- This small bracket stands on a drone's floor plate and gives an upright part something to screw to. Four hold the plastic cover; two hold a lamp board.
- Datum: the plate's top face and the upright face where the part bears.
- Floor plate: 2 mm thick, with two 3.4 mm holes 14 apart, 6.5 behind the upright face. M3 x 8 screws come from below.
- Upright part: 1.6 to 1.8 mm thick, held by one M3 x 8 screw, midway between the two holes and 8 above the plate. The lamp board stands square to the plate; the cover's wall leans inward by 3 degrees as it rises.
- Load: a quarter of a cover under 0.5 kg at 3 g, about 4 N. The cover's screw is undone at every service.
- Damp, with traces of farm chemicals.
- 1800 a year.

The load is trivial; what matters is a thread that survives repeated use. That points to metal, so I mill the block from 6061-T6, tumble it and anodise it.

It is 22 x 10 x 12 mm. The two floor threads are blind, 7.5 mm deep, and take the 6 mm of screw that passes the plate. Their drill points end about 2.5 mm below the top. With 14 mm between them, a 22 mm length leaves 2.5 mm of wall at each end.

The cross thread runs right through the 10 mm depth, so it is easy to tap and the screw can't bottom. It passes between the floor threads with 4 mm of metal on each side. One shape serves both cover and lamp board, because both need the same screw height. The leaning cover touches only the block's top edge and stands 0.2 mm off at the screw, 4 mm lower; its thin wall gives that much as the screw is tightened, so the face stays square.

The part in FreeCAD (millimetres):

```python
"""Rim block."""

import FreeCAD as App
import Part
from FreeCAD import Vector

PITCH = {3: 0.5, 4: 0.7, 5: 0.8}
BLOCK_L, BLOCK_T, BLOCK_H, BLOCK_SCREW_X, BLOCK_SCREW_Y, BLOCK_SCREW_Z = 22, 10, 12, 7, 6.5, 8
BLOCK_THREAD = 7.5


def tapped(d, depth):
    """A blind tapped hole from z = 0 up, with the run-out and the drill's point."""
    core, floor = (d - PITCH[d]) / 2, depth + 2.5 * PITCH[d]
    thread = Part.makeCylinder(d / 2, depth)
    drill = Part.makeCylinder(core, floor)
    tip = Part.makeCone(core, 0, 0.6 * core, Vector(0, 0, floor))
    return thread.multiFuse([drill, tip]).removeSplitter()


block = Part.makeBox(BLOCK_L, BLOCK_T, BLOCK_H, Vector(-BLOCK_L / 2, 0, 0))
for s in (1, -1):
    block = block.cut(tapped(3, BLOCK_THREAD).translated(Vector(s * BLOCK_SCREW_X, BLOCK_SCREW_Y, 0)))
block = block.cut(Part.makeCylinder(3 / 2, BLOCK_T + 2, Vector(0, -1, BLOCK_SCREW_Z), Vector(0, 1, 0)))

result = block.removeSplitter()
Part.show(result)
```
